Please design the narrow strap that closes a hand-exercise glove behind the wrist. One end is sewn to the glove's edge on the little finger's side, where 13 mm of length is free for the seam. From there the strap turns through 80 degrees, round an inside radius of 10 mm, and lies on the palm flap, which is faced with loop pile.

A hook patch, 24 mm along the strap and 17 mm across, goes on its inner face, centred 69 mm from the sewn end. The patch holds 0.08 N/mm² in shear. The strap pulls with up to 10 N. The wearer opens and closes it with the other hand, which may be clumsy, many times a week. Yearly need: 30,000.

A strap round a weak wrist should give a little and have no hard edge, so I use 3 mm loop-faced neoprene, cut flat on a steel-rule die. It bends round the hand by itself.

The width follows from the patch: 17 mm plus 1.5 mm on each side makes 20. At 10 N the section of 20 x 3 mm bears 0.17 MPa. The patch holds 24 x 17 x 0.08 = 33 N, three times the pull.

The strap is 104 mm long. The patch ends 81 mm from the sewn end, so 23 mm stays free of hooks as a tab for the fingers. That end is rounded with a 9 mm radius, so it has no corner to catch on a sleeve. The sewn end stays nearly square, with 2 mm corners, to give the seam its full width.

The model, in CadQuery:

```python
"""Cuff strap."""

import math
import cadquery as cq

WRAP_T = 3
# Heading and angle of each bend
INDEX_SIDE, THUMB_SIDE, THUMB_PALM = (-95, 16), (-108, 62), (-119, 108)
LITTLE_SIDE, HAND_EDGE = (90, 12), (106, 76)
WRIST_STRAP_L = 104
WRIST_STRAP_R = 10
WRIST_STRAP_LAP = 13
CUFF_STRAP_W = 20


def normal(*bends):
    """The direction the cloth faces beyond a run of bends."""
    turn = cq.Location()
    for heading, angle in bends:
        heading = math.radians(heading)
        turn = turn * cq.Location((0, 0, 0), (-math.sin(heading), math.cos(heading), 0), angle)
    return cq.Vector((turn * cq.Location((0, 0, 1))).toTuple()[0])


# The strap turns from the edge of the hand to the plane of the palm
ON_PALM = normal(INDEX_SIDE, THUMB_SIDE, THUMB_PALM)
ON_EDGE = normal(LITTLE_SIDE, HAND_EDGE)
angle = math.degrees(math.acos(ON_EDGE.dot(ON_PALM)))
allowance = math.radians(angle) * (WRIST_STRAP_R + WRAP_T / 2)

# Axis of the bend, below the strap
centre = -WRIST_STRAP_R - WRAP_T
axis = (WRIST_STRAP_LAP, 0, centre), (WRIST_STRAP_LAP, 1, centre)

lap = (
    cq.Workplane("XY", origin=(0, 0, -WRAP_T))
    .box(WRIST_STRAP_LAP, CUFF_STRAP_W, WRAP_T, centered=(False, True, False))
    .edges("|Z and <X")
    .fillet(2)
)

# The curve, lofted through cross-sections of the strap
section = cq.Wire.makePolygon(
    [
        (WRIST_STRAP_LAP, -CUFF_STRAP_W / 2, -WRAP_T),
        (WRIST_STRAP_LAP, CUFF_STRAP_W / 2, -WRAP_T),
        (WRIST_STRAP_LAP, CUFF_STRAP_W / 2, 0),
        (WRIST_STRAP_LAP, -CUFF_STRAP_W / 2, 0),
    ],
    close=True,
)
steps = round(max(3, angle / 11, allowance / 2.5))
curve = cq.Solid.makeLoft([section.rotate(*axis, angle * k / steps) for k in range(steps + 1)])

# The rounded tail, swung to the far side of the bend
tail = (
    cq.Workplane("XY", origin=(WRIST_STRAP_LAP, 0, -WRAP_T))
    .box(WRIST_STRAP_L - WRIST_STRAP_LAP - allowance, CUFF_STRAP_W, WRAP_T, centered=(False, True, False))
    .edges("|Z and >X")
    .fillet(CUFF_STRAP_W / 2 - 1)
    .rotate(*axis, angle)
)

result = lap.union(cq.Workplane(obj=curve)).union(tail)
```
